Please design the tube that forms the middle of a two-pole DC motor. It holds two ferrite arcs, carries their return flux of 1.31 mWb a pole, and keeps the two end housings in line.

Datum is the front end. The front housing enters with a spigot of 49.97 × 3 mm, and its shoulder is 53 mm across. The rear housing's shoulder lies at 109 mm, and its spigot is 48.44 × 3 mm. The magnets are 90 mm long with a 49.9 mm back, and are bonded in. Behind them a plastic ring, 49.75 mm across, must stop with its rear face at 102 mm. That ring has a key 2.3 mm wide and 3 mm long at 315 degrees. The rear housing has a 2.5 mm dowel at the same angle, at 25.8 mm radius, standing out 3.5 mm. Both must set the angle.

Tie bolts clamp the tube with 2,400 N. It is an outside surface in a clean room, in a bay 65 mm wide. Yearly need: 500.

The wall has to carry flux, so the tube is mild steel, and flux sets its thickness. Half a pole's flux, 0.655 mWb, through 3.5 × 109 mm gives 1.7 T; at 3 mm it would be 2.0 T. With a 50 mm bore for the magnets, that makes 57 mm outside.

It is turned from thick-walled tube, which wastes less than bar. Outside, bore and rear land come from one chucking, so both housings sit on one axis. The land is 48.5 mm across and 7 mm long: its step stops the plastic ring at 102 mm, and its bore takes the rear spigot.

A single keyway, 2.55 mm wide, runs through the land at 315 degrees. The ring's key uses its front part and the dowel its rear, so magnets and rear housing share one angular reference. It reaches 27.3 mm radius and leaves 1.2 mm of wall.

The outside is painted against rust, and so is the front end beyond the front housing's 53 mm shoulder, a ring 2 mm wide that stays in the open. The bore, the front end up to 53 mm across and the rear end are masked for the bond and the clamped joints.

CAD program (CadQuery, mm):

```python
"""Magnet tube."""

import cadquery as cq

FRAME_D = 57
TUBE_L = 109
LEAD_IN, EDGE = 0.5, 0.3
TUBE_BORE = 50
LAND_BORE = 48.5
LAND_L = 7
KEY_ANGLE = 315
DOWEL_D = 2.5
KEYWAY_W, KEYWAY_R = DOWEL_D + 0.05, 27.3

tube = (
    cq.Workplane("XY")
    .circle(FRAME_D / 2)
    .extrude(TUBE_L)
    .faces("<Z or >Z")
    .edges()
    .chamfer(EDGE)
    .copyWorkplane(cq.Workplane("XY"))
    .circle(LAND_BORE / 2)
    .cutBlind(TUBE_L)
    .copyWorkplane(cq.Workplane("XY"))
    .circle(TUBE_BORE / 2)
    .cutBlind(TUBE_L - LAND_L)
)
tube = tube.faces("<Z").edges(cq.selectors.RadiusNthSelector(0)).chamfer(LEAD_IN)
tube = tube.faces(">Z").edges(cq.selectors.RadiusNthSelector(0)).chamfer(LEAD_IN)

# a round-ended notch that runs out from the axis
keyway = (
    cq.Workplane("XY", origin=(0, 0, TUBE_L - LAND_L))
    .center(KEYWAY_R / 2, 0)
    .slot2D(KEYWAY_R, KEYWAY_W)
    .extrude(LAND_L)
    .rotate((0, 0, 0), (0, 0, 1), KEY_ANGLE)
)

result = tube.cut(keyway)
```
